- Needed: 60,000 a year, to hold an encoder's circuit board at a fixed distance from its turning disc, and central to it.
- Datum: the flat rear face of a motor bracket and the shaft axis. Angles are seen from the rear.
- Bracket: 27 mm bore; three M2.5 threads, 6.5 mm deep, at radius 23.5 and 30, 150 and 270 degrees.
- Board: 55 mm across, 1.6 mm thick, front face at 9 mm. It has 2.7 mm holes over the threads and two 1.7 mm holes at radius 21.2, at 90 and 330 degrees. M2.5 x 16 screws are used.
- Turning parts: a 14 mm hub on the axis; from 3.8 mm on, its 24 mm flange; a 35 mm glass disc from 5.3 to 6.3 mm.
- A cover leaves a radius of 34 mm free.
- Temperature: up to about 90 °C. Dust must be kept from the disc.

A cup answers both needs: its height sets the distance and its wall shields the disc. Glass-filled PBT is stiff at 90 °C, insulates the board and can be moulded complete.

- A spigot of 26.9 mm, 2 mm long, centres the cup in the bracket's bore with 0.05 mm a side.
- The floor's 15.5 mm hole clears the hub by 0.75 mm and closes off most of the bearing's side.
- The wall is 44 mm outside at the top and 1.6 mm thick. It leaves more than 2.8 mm round the disc.
- Three 6 mm posts stand at the threads and are 9 mm high, like the wall. The screws pass through board and posts and enter the bracket by 5.4 mm, so the clamping force runs straight through plastic in compression.
- Two 1.5 mm pegs set the board's position and allow only one of the three angles that its screw holes would.
- Draft of 0.6 degrees lets wall, posts and screw holes leave a two-plate mould.

The part in build123d (millimetres):

```python
"""Board holder."""

from math import cos, radians, sin, tan
from build123d import *

COVER_SEAM = -79
MOULD_DRAFT = 0.6
LEAD_IN = 0.3
ON_BASE = (Align.CENTER, Align.CENTER, Align.MIN)
CLEARANCE = {2: 2.4, 2.5: 2.9, 3: 3.4, 4: 4.5}
FLOOR_R = 0.7
REAR_MOUTH_D = 27
BOARD_T = 1.6
HOLDER_D, HOLDER_WALL, HOLDER_SPIGOT, HOLDER_HOLE, ENCODER_Z = 44, 1.6, 2, 15.5, -88
POST_R, POST_D, POSTS, PEG_D, PEGS = 23.5, 6, (30, 150, 270), 1.5, (90, 330)
PEG_R = (HOLDER_D - HOLDER_WALL) / 2


def polar(r, angle):
    return r * cos(radians(angle)), r * sin(radians(angle))


def section(points):
    """The half section (diameter, z) of a round feature, ready to revolve."""
    with BuildSketch(Plane.XZ) as sketch:
        Polygon(*[(d / 2, z) for d, z in points], align=None)
    return sketch.sketch


def edges_at(part, z):
    """The edges that lie level at a height."""
    return part.edges().filter_by(lambda edge: all(abs((edge @ k).Z - z) < 0.01 for k in (0, 0.5, 1)))


def holder_screw_holes():
    with BuildPart() as holes:
        with BuildSketch():
            with Locations(*[polar(POST_R, angle) for angle in POSTS]):
                Circle(CLEARANCE[2.5] / 2 + 0.05)
        extrude(amount=COVER_SEAM - ENCODER_Z, taper=MOULD_DRAFT)
    return holes.part


top, lean = COVER_SEAM - ENCODER_Z, 2 * tan(radians(MOULD_DRAFT))
spigot, inside = REAR_MOUTH_D - 0.1, HOLDER_D - 2 * HOLDER_WALL
with BuildPart() as holder:
    revolve(section([(HOLDER_HOLE, 0), (spigot - 2 * HOLDER_WALL, 0), (spigot - 2 * HOLDER_WALL + 0.1, -HOLDER_SPIGOT), (spigot - 2 * LEAD_IN, -HOLDER_SPIGOT),
                     (spigot, LEAD_IN - HOLDER_SPIGOT), (spigot, 0), (HOLDER_D + lean * top, 0), (HOLDER_D, top), (inside, top),
                     (inside - lean * top, HOLDER_WALL), (HOLDER_HOLE, HOLDER_WALL)]), Axis.Z)
    floor, underside = (edges_at(holder, z).filter_by(GeomType.CIRCLE).sort_by(SortBy.RADIUS) for z in (HOLDER_WALL, 0))
    fillet([floor[-1], underside[1]], FLOOR_R)
    with BuildSketch():
        with Locations(*[polar(POST_R, angle) for angle in POSTS]):
            Circle(POST_D / 2)
    extrude(amount=top, taper=MOULD_DRAFT)
    add(holder_screw_holes(), mode=Mode.SUBTRACT)
    with Locations(*[(*polar(PEG_R, angle), top) for angle in PEGS]):
        Cylinder(PEG_D / 2, BOARD_T, align=ON_BASE)
    chamfer(holder.edges().group_by(Axis.Z)[-1], LEAD_IN)

result = holder.part
```
